Needed 200,000 times a year in silver, this upper half of a pocket quadcopter's body holds the cell, the lid and the tops of four arms that fold 100° anticlockwise. From the body's axis and the joint with the lower half (z 0, camera toward -y), screw posts end at x ±17, y ±6, z 4.7; the hubs stand 26 mm out at 45, 135, 225 and 315°, 10.8 mm across up to z 4.75, with 8.2 mm journals to 5.95. A catch rib on each hub, 286° from the open arm's line, 0.9 mm high and 6 mm out, must hold the arm open with about 25 mN m; a second one at 201°, only 5.75 mm out, keeps it folded. The arm's tube, centred on z 0, tapers from 8.9 mm across at the pivot to 6.3 mm at the rotor, 20 mm out, and folds into the body's side. The cell is 25 x 30 x 7 mm with its top at z 7.35, and its 3.4 x 5.4 mm connector comes up at x 16.5; the 41.8 mm lid rests at z 5.8, turns on a 0.8 mm pin at y 19.5, z 7, until the lugs stop it at 105°, and hooks in at x ±6.4 in front of the cell; the flight board's top is at z -2.6, and an 8 mm camera's back at y -17, with its 6 mm lens at z 0. At the rear the power switch's knob, 1.5 mm square, comes out at z -0.1 and slides 1 mm to each side of x 0.

The arm's catch needs a spring. I mould it in: ABS should bend far enough, though its life over many folds is to be tested, and four separate springs would cost labour. A curved band 1.7 mm high stands free of the wall from its root on. The tooth under it reaches in to 5.45 mm, so it overlaps the hub's rib by 0.55 mm, and its 46° flank holds the rib yet lets a hand turn it past.

The cell lies in a 25.8 x 30.8 mm pocket, 0.4 mm clear on each side, over a 0.95 mm floor. The lid's hooks catch under the pocket's front edge. Pegs below it hold the flight board down against a tug on the cell's lead, and two ribs stop the camera from being pushed in.

Everything draws along the upright axis except the bores in the two hinge lugs, which take two slides. The rings match the journals with 0.2 mm of play.

The part in CadQuery (millimetres):

```python
"""Upper frame. Here z counts from the ground under the feet: the joint with the lower half, the brief's z 0, is at SEAM, 15.5."""

import math
import cadquery as cq

PIVOT_R = 26  # centre to fold pivot
ARM = 20  # fold pivot to rotor
FOLD = 100
BEARINGS = {"rear right": 45, "rear left": 135, "front left": 225, "front right": 315}
HINGE_Y, HINGE_Z, LID_OPEN = 19.5, 22.5, 105
WALL = 1.1
TRAY_WALL = 0.95
DRAFT = 1
INNER_R = 0.3  # in the corners of floors and walls
PLAY = 0.05  # a side, between pieces that stand still
SEAM, FRAME_H = 15.5, 6.2
BODY_R, WAIST_R, RIM_R = 23, 22.55, 21.5
RING_R, RING_BORE_R, RING_H, RING_BLEND = 5.5, 4.2, 4.9, 1.2
HUB_ROOM_R, HUB_ROOM_TOP_R = 5.65, 5.55
BAND_R = 7
BAND_H = 1.7
BAND_FROM = 200
BAND_SWEEP = 135
BEZEL_R, BEZEL_FRONT, LENS_R = 4.25, 24.1, 3
SCOOP_LENGTH, BACKING_FROM = 15, 3.9
SEAT_Z = 21.3  # the lid's seat
TRAY_W, TRAY_L, TRAY_CORNER, TRAY_Z = 25.8, 30.8, 2, 14.9
PLUG_WAY_W, PLUG_WAY_Z = 7.6, 18  # passes the pigtail with its socket, and lets a nail at the cell's flank
LUG_IN, LUG_OUT, LUG_R, LUG_BACK, LUG_TOP, LUG_CORNER = 1.85, 5, 1.35, 2.75, 1.15, 0.4  # back and top count from the hinge
DETENT_AT = 286
DETENT_H = 0.9
DETENT_LAND = 0.4
TOOTH_TIP_R, HOLD_ANGLE, RAMP_ANGLE = 5.45, 46, 12  # the flank that holds and the ramp that leads in, from the tangent
OPEN_RIB_TIP_R = 6
FOLDED_RIB_TIP_R = 5.75
GROOVE_FROM, GROOVE_DEEP_FROM, GROOVE_GAP = 185, 270, 0.05  # the ribs' way under the band
FRAME_SCREWS = [(x, y) for y in (6, -6) for x in (17, -17)]
RIB_T = 0.95
WEB_RADII, WEB_ANGLES = (18, 20.7), (54, 60)
CRADLE_X = 3
KNUCKLE_ROOM, HOOK_ROOM = 3.4, 2.6  # along y
UPPER_SPRUE = (-15.3, 0)
SPRUE_R = 1.1
KNOB_GAP = 0.3  # all round the knob at both ends of its throw
LID_R = 20.9
HINGE_PIN_D = 0.8
HINGE_GAP = 0.15
HOOK_X = 6.4
HOOK_W = 4
HOOK_GAP = 0.15
TUBE_ROOT_R, TUBE_TIP_R = 4.45, 3.15  # at the pivot's and the rotor's axis
CAMERA_BACK = -17
BIG_SCREW = 1.4
BOARD_T = 0.8
BOARD_Z = 12.1
BOARD_HOLDS = [(13.1, 3.2), (13.1, -3.2)]  # pegs under the tray take a tug on the pigtail
PIGTAIL_X = 16.5
BT_SIZE = (3.4, 5.4, 6)
SWITCH_THROW = 2
KNOB_W = 1.5
KNOB_Z = 2.5
PEG_R = 0.75
FRAME_TOP = SEAM + FRAME_H
RING_Z = SEAM + RING_H
DECK_Z = SEAT_Z - WALL
SPRUE_Z = HINGE_Z + LUG_R
CELL_Z = TRAY_Z + TRAY_WALL
BOARD_TOP = BOARD_Z + BOARD_T
HOOK_Y = -(TRAY_L / 2 + TRAY_WALL) - HOOK_GAP  # the hooks' rear face
LEAN_BACK = math.radians(LID_OPEN - 90)  # there the notch's face lands on the lugs' rear corners
NOTCH_Y = HINGE_Y - (LUG_BACK - LUG_CORNER) * math.sin(LEAN_BACK) - (LUG_TOP - LUG_CORNER) * math.cos(LEAN_BACK) - LUG_CORNER
ARM_PLACES = [cq.Location((0, 0, 0), (0, 0, 1), bearing) * cq.Location((PIVOT_R, 0, 0)) for bearing in BEARINGS.values()]


def level(z):
    return cq.Workplane("XY", origin=(0, 0, z))


def lean(height, angle=DRAFT):
    return height * math.tan(math.radians(angle))


def polar(radius, angle):
    return radius * math.cos(math.radians(angle)), radius * math.sin(math.radians(angle))


def tube_radius(x):
    return TUBE_ROOT_R + (TUBE_TIP_R - TUBE_ROOT_R) * x / ARM


def spun(part, angle):
    return part.rotate((0, 0, 0), (0, 0, 1), angle)


def at_arms(part):
    """The part at each of the four fold pivots."""
    return cq.Workplane("XY").newObject([part.val().moved(place) for place in ARM_PLACES])


def turned(points, start=0, sweep=360):
    """A section of (radius, z) points, revolved about the upright axis."""
    return spun(cq.Workplane("XZ").polyline(points).close().revolve(sweep, (0, 0, 0), (0, 1, 0)), start)


def flared(points, height, angle=DRAFT):
    """A polygon raised from the seam, wider toward the top, with sharp corners."""
    foot = level(SEAM).polyline(points).close().val()
    top = foot.offset2D(lean(height, angle), "intersection")[0].moved(cq.Location((0, 0, height)))
    return cq.Workplane(obj=cq.Solid.makeLoft([foot, top], True))


def barrel(inset=0.0):
    """The body's barrel from the seam upward."""
    return (
        cq.Workplane("XZ")
        .moveTo(BODY_R - inset, SEAM)
        .threePointArc((WAIST_R - inset, SEAM + FRAME_H / 2), (RIM_R - inset, FRAME_TOP))
        .lineTo(0, FRAME_TOP)
        .lineTo(0, SEAM)
        .close()
        .revolve(360, (0, 0, 0), (0, 1, 0))
    )


def hub_room():
    """The room in which an arm's hub turns, from the seam up to its ring."""
    return turned([(0, SEAM), (HUB_ROOM_R, SEAM), (HUB_ROOM_TOP_R, RING_Z), (0, RING_Z)])


def rib_groove(height):
    """The way of the hub's ribs under a band: shallow at its root, which only the low rib passes."""
    shallow, deep = [
        turned([(RING_BORE_R, SEAM), (tip + GROOVE_GAP, SEAM), (tip + GROOVE_GAP - lean(height), SEAM + height), (RING_BORE_R, SEAM + height)],
               start=start, sweep=BAND_FROM + BAND_SWEEP - start)
        for start, tip in ((GROOVE_FROM, FOLDED_RIB_TIP_R), (GROOVE_DEEP_FROM, OPEN_RIB_TIP_R))
    ]
    return shallow.union(deep)


def flank(radius):
    """A point on the detent's holding flank, with x along the radius through the tooth's tip."""
    return radius, lean(TOOTH_TIP_R - radius, 90 - HOLD_ANGLE)


def scoop(grow=PLAY):
    """The room that a folded arm takes in the body's side."""
    points = [(1, 0), (SCOOP_LENGTH, 0), (SCOOP_LENGTH, tube_radius(SCOOP_LENGTH) + grow), (1, tube_radius(1) + grow)]
    return spun(level(SEAM).polyline(points).close().revolve(360, (0, 0, 0), (1, 0, 0)), FOLD)


def lens_bore(grow=PLAY):
    return cq.Workplane("XZ", origin=(0, CAMERA_BACK - 2, SEAM)).circle(LENS_R + grow).extrude(8)


def tray(grow, floor):
    """The cell's pocket, grown by so much, from a floor upward."""
    outline = cq.Sketch().rect(TRAY_W + 2 * grow, TRAY_L + 2 * grow).vertices().fillet(TRAY_CORNER + grow)
    return level(floor).placeSketch(outline).extrude(FRAME_TOP - floor, taper=-DRAFT)


def frame_shell(room_h, band_section, groove_h):
    """What both frames have, drawn upward from the seam: barrel, bezel, scoops, pivot rings and the bands that stop the open arms."""
    band = turned(band_section, start=BAND_FROM, sweep=BAND_SWEEP).cut(
        flared([(0, 0), (0, -TUBE_ROOT_R), (ARM, -TUBE_TIP_R), (ARM, 0)], FRAME_H, 4)
    )
    # keeps the wall whole behind a scoop
    backing = spun(
        flared([(BACKING_FROM, 0), (SCOOP_LENGTH, 0), *[(x, tube_radius(x) + WALL) for x in (SCOOP_LENGTH, BACKING_FROM)]], FRAME_H),
        FOLD,
    )
    room = (
        barrel(WALL)
        .intersect(level(SEAM).circle(BODY_R).extrude(room_h))
        .faces(">Z").edges().fillet(INNER_R)
        .cut(at_arms(backing))
    )
    bezel = (
        cq.Workplane("XZ", origin=(0, 1 - RIM_R, SEAM))
        .circle(BEZEL_R)
        .extrude(5)
        .intersect(turned([(0, SEAM), (BEZEL_FRONT, SEAM), (BEZEL_FRONT - lean(FRAME_H, 4), FRAME_TOP), (0, FRAME_TOP)]))
        .edges(cq.selectors.NearestToPointSelector((0, -BEZEL_FRONT, SEAM + BEZEL_R)))
        .fillet(0.45)
    )
    # the rings blend into the barrel
    ring = turned([(0, SEAM), (RING_R + lean(RING_H), SEAM), (RING_R - lean(FRAME_H - RING_H), FRAME_TOP), (0, FRAME_TOP)])
    outside = (
        barrel()
        .union(at_arms(ring))
        .edges("%BSPLINE").fillet(RING_BLEND)
        .faces(">Z").edges().fillet(0.25)
    )
    thrust_face = turned([(0, RING_Z), (RING_R - 0.2, RING_Z), (RING_R - 0.2, FRAME_TOP - 0.5), (0, FRAME_TOP - 0.5)])
    bore = turned([(0, RING_Z - 0.1), (RING_BORE_R, RING_Z - 0.1), (RING_BORE_R, FRAME_TOP - 0.15), (RING_BORE_R + 0.15, FRAME_TOP), (0, FRAME_TOP)])
    shell = outside.union(bezel).union(at_arms(band)).cut(room).union(at_arms(thrust_face))
    for cutter in (hub_room(), rib_groove(groove_h), scoop(), bore):
        shell = shell.cut(at_arms(cutter))
    return shell.cut(lens_bore())


def knob_slot():
    """The notch in both frames' rims for the switch knob."""
    return cq.Workplane("XY", origin=(0, BODY_R - WALL / 2, BOARD_TOP + KNOB_Z)).box(
        KNOB_W + SWITCH_THROW + 2 * KNOB_GAP, 3, KNOB_W + 2 * KNOB_GAP
    )


def plug_way():
    """The way of the pigtail and its socket, through the deck and the tray's wall."""
    outline = cq.Sketch().rect(2 * BT_SIZE[0], PLUG_WAY_W).vertices().fillet(0.5)
    return (
        cq.Workplane("XY", origin=(PIGTAIL_X - BT_SIZE[0] / 2 + 0.6, 0, PLUG_WAY_Z))
        .placeSketch(outline)
        .extrude(SEAT_Z - PLUG_WAY_Z, taper=-DRAFT)
    )


band = [(HUB_ROOM_TOP_R, SEAM), (BAND_R, SEAM), (BAND_R - 0.05, SEAM + BAND_H - 0.4), (BAND_R - 0.4, SEAM + BAND_H), (HUB_ROOM_TOP_R, SEAM + BAND_H)]

front, back, top = HINGE_Y - LUG_R, HINGE_Y + LUG_BACK, HINGE_Z + LUG_R
lug = (
    cq.Workplane("YZ", origin=(LUG_IN, 0, 0))
    .moveTo(HINGE_Y, top)
    .lineTo(back, HINGE_Z + LUG_TOP)
    .lineTo(back + lean(top - SEAM), SEAM)
    .lineTo(front, SEAM)
    .lineTo(front, HINGE_Z)
    .threePointArc((HINGE_Y - LUG_R * math.sqrt(0.5), HINGE_Z + LUG_R * math.sqrt(0.5)), (HINGE_Y, top))
    .close()
    .extrude(LUG_OUT - LUG_IN)
    .edges(cq.selectors.NearestToPointSelector(((LUG_IN + LUG_OUT) / 2, back, HINGE_Z + LUG_TOP)))
    .fillet(LUG_CORNER)
    .cut(barrel(WALL / 2).intersect(level(SEAM).circle(BODY_R).extrude(RING_H + 0.5)))
)

# ties two corners of the tray to the wall behind a scoop
web = flared([polar(WEB_RADII[r], WEB_ANGLES[a]) for r, a in ((0, 0), (1, 0), (1, 1), (0, 1))], DECK_Z - SEAM)

# about 25 N mm fold an open arm, nine times the kick of its motor
back, ramp = BAND_R - 0.5, 5 * DETENT_LAND
tooth = (
    level(SEAM)
    .polyline([flank(TOOTH_TIP_R), flank(back), (back - 0.5, DETENT_LAND + ramp),
               (TOOTH_TIP_R + lean(ramp, RAMP_ANGLE), DETENT_LAND + ramp), (TOOTH_TIP_R, DETENT_LAND)])
    .close()
    .extrude(BAND_H - 0.4)
    .edges("|Z")
    .edges(cq.selectors.NearestToPointSelector((TOOTH_TIP_R, 0, SEAM + (BAND_H - 0.4) / 2)))
    .fillet(0.15)
)
tooth = spun(tooth, DETENT_AT)

# takes a knock on the lens, with a lead-in below
wall, face = -(TRAY_L + TRAY_WALL) / 2, CAMERA_BACK + PLAY
stop = (
    cq.Workplane("YZ")
    .polyline([(wall, TRAY_Z), (face + 0.3, TRAY_Z), (face + 0.03, TRAY_Z + 0.5), (face, DECK_Z), (wall, DECK_Z)])
    .close()
    .extrude(RIB_T / 2, both=True)
)

frame = frame_shell(DECK_Z - SEAM, band, DETENT_H + 0.2)

# Tray for the cell with the camera's stops and the board's pegs, the seat of the lid and the stub of the sprue
frame = frame.union(tray(TRAY_WALL, TRAY_Z))
for angle in (0, 180):
    frame = frame.union(spun(web, angle))
for x in (CRADLE_X, -CRADLE_X):
    frame = frame.union(stop.translate((x, 0, 0)))
peg = turned([(0, BOARD_TOP + PLAY), (PEG_R - 0.1, BOARD_TOP + PLAY), (PEG_R - 0.05, TRAY_Z), (0, TRAY_Z)])
for x, y in BOARD_HOLDS:
    frame = frame.union(peg.translate((x, y, 0)))
frame = frame.cut(tray(0, CELL_Z).faces("<Z").edges().fillet(INNER_R))
frame = frame.cut(level(SEAT_Z).circle(LID_R + HINGE_GAP).extrude(1))
sprue = turned([(0, SEAT_Z), (SPRUE_R + lean(SPRUE_Z - SEAT_Z), SEAT_Z), (SPRUE_R, SPRUE_Z), (0, SPRUE_Z)])
frame = frame.union(sprue.translate((*UPPER_SPRUE, 0)))

# Hinge lugs
frame = frame.union(lug).union(lug.mirror("YZ"))
frame = frame.cut(cq.Workplane("YZ", origin=(0, HINGE_Y, HINGE_Z)).circle(HINGE_PIN_D / 2).extrude(LUG_OUT, both=True))
frame = frame.union(at_arms(tooth))

# Openings in the deck: screws, the lid's knuckle and hooks
openings = (
    level(DECK_Z)
    .pushPoints(FRAME_SCREWS)
    .circle(BIG_SCREW / 2 + 0.1)
    .pushPoints([(0, NOTCH_Y - 0.5 + KNUCKLE_ROOM / 2)])
    .rect(2 * LUG_IN - 0.1, KNUCKLE_ROOM)
    .pushPoints([(x, HOOK_Y + PLAY - HOOK_ROOM / 2) for x in (HOOK_X, -HOOK_X)])
    .rect(HOOK_W + 0.4, HOOK_ROOM)
    .extrude(SEAT_Z - DECK_Z)
)
frame = frame.cut(openings).cut(plug_way()).cut(knob_slot())

result = frame
```
